A block of twelve 125 V DC terminals clips on to an upright 35 × 7.5 mm rail (EN 60715, lips 1 mm thick), and its lowest pole is open underneath: it needs an insulating end that keeps its brass link in and gives the marker strip a floor. Measured from the lips' front face, the link lies at 24 to 28 mm, screw heads reach 31.4 mm and the 8.7 × 1 mm marker strip stands at 36.7 to 37.7 mm; two pegs, 1.7 mm across and 1.2 mm long, point down at 16.1 mm, one on the rail's middle line and one 19.5 mm toward the side that is hooked on first. The other poles' barriers are 49 mm wide and reach from 4.2 mm behind the lips' face to 38.5 mm in front of it, with a notch 1.5 mm deep and 2 mm wide near each top corner for a cover. The block stands on a screw-down end stop or on another such block. The wall is 7.5 mm behind the lips' face, and we need 300 a year for indoor use.

This plate closes the last pole, holds its link in and clips on to the rail with the block. Its foot has 0.2 mm of play on the lips and doesn't grip them, so the end stop or the block below must keep it up against the pole. It is injection-moulded in flame-retardant polyamide, which insulates and lets the catch flex. Every edge runs straight through the 2 mm thickness, so the mould needs no slides, which suits 300 a year.

The outline repeats the barriers' 49 × 42.7 mm, of which 38.5 mm lie in front of the lips' face. It stands 7 mm above the screw heads and passes under the marker strip's end. Two 2 mm holes take the pegs, which stay inside the thickness.

A fixed hook laps one rail lip by 1.8 mm, and a sprung catch laps the other by 1.2 mm. The catch is 1.6 mm thick and 16.2 mm long to its barb, so snapping on strains it by 3 × 1.6 × 1.2 / (2 × 16.2²) = 1.1 %, which polyamide stands. A 2 mm slot outside the catch gives it room to bend. There is a small notch near each top corner.

CAD program (CadQuery, mm):

```python
"""Terminal end plate. Closes a block at its foot; the marker strip stands on it.

z runs forward from the lips' front face and y down the rail; the last pole stands on the face y = 0.
"""

import cadquery as cq

EDGE_BREAK = 0.3
ROOT_RADIUS = 0.6
RAIL_WIDTH = 35
RAIL_SHEET = 1
END_PLATE = 2
TERMINAL_WIDTH = 49
TERMINAL_HEIGHT = 38.5
TERMINAL_WALL, CATCH, CATCH_ROOT, TOE = 2.2, 1.6, 15, 4.2
PEG, PEGS = (2, 1.2), [(u, CATCH_ROOT + TERMINAL_WALL / 2) for u in (-19.5, 0)]  # holes for the last pole's pegs: diameter, the pegs' length; places
FOOT_RECESS, FOOT_SLOT = RAIL_WIDTH + 0.2, RAIL_SHEET + 0.2
HOOK, BARB, BARB_LAND, CATCH_ROOM = 1.9, 1.3, 0.5, 2
BARRIER_NOTCH, BARRIER_EAR = (1.5, 2), 2  # a notch for a cover under each top corner


def rail_foot(plate, slot=FOOT_SLOT, room=CATCH_ROOM):
    """Plate with a foot for the 35 mm rail (EN 60715): a fixed hook at -x, a sprung catch at +x; the lips' face is at 0."""
    lip = FOOT_RECESS / 2
    root_radius = min(ROOT_RADIUS, room / 3)
    recess = (
        cq.Workplane("XZ")
        .polyline([
            (-lip, 0), (-lip, -slot), (HOOK - lip, -slot), (HOOK - lip, -TOE), (lip + EDGE_BREAK, -TOE), (lip - BARB, -slot - BARB_LAND),
            (lip - BARB, -slot), (lip, -slot), (lip, CATCH_ROOT), (lip - room, CATCH_ROOT), (lip - room, 0),
        ])
        .close()
        .extrude(-END_PLATE)
        .edges("|Y and >Z")
        .fillet(root_radius)
    )
    catch_gap = (
        cq.Workplane("XZ")
        .moveTo(lip + CATCH, -TOE)
        .rect(CATCH_ROOM, TOE + CATCH_ROOT, centered=False)
        .extrude(-END_PLATE)
        .edges("|Y and >Z")
        .fillet(root_radius)
    )
    return plate.cut(recess).cut(catch_gap)


plate = (
    cq.Workplane("XZ")
    .moveTo(0, (TERMINAL_HEIGHT - TOE) / 2)
    .rect(TERMINAL_WIDTH, TERMINAL_HEIGHT + TOE)
    .extrude(-END_PLATE)
    .edges("|Y and >Z")
    .fillet(1)
)

notch_height = TERMINAL_HEIGHT - BARRIER_EAR - BARRIER_NOTCH[1] / 2
notches = (
    cq.Workplane("XZ")
    .pushPoints([(side * TERMINAL_WIDTH / 2, notch_height) for side in (-1, 1)])
    .rect(2 * BARRIER_NOTCH[0], BARRIER_NOTCH[1])
    .extrude(-END_PLATE)
    .edges("|Y")
    .fillet(ROOT_RADIUS)
)

peg_holes = cq.Workplane("XZ").pushPoints(PEGS).circle(PEG[0] / 2).extrude(-END_PLATE)

result = rail_foot(plate).cut(notches).cut(peg_holes)
```
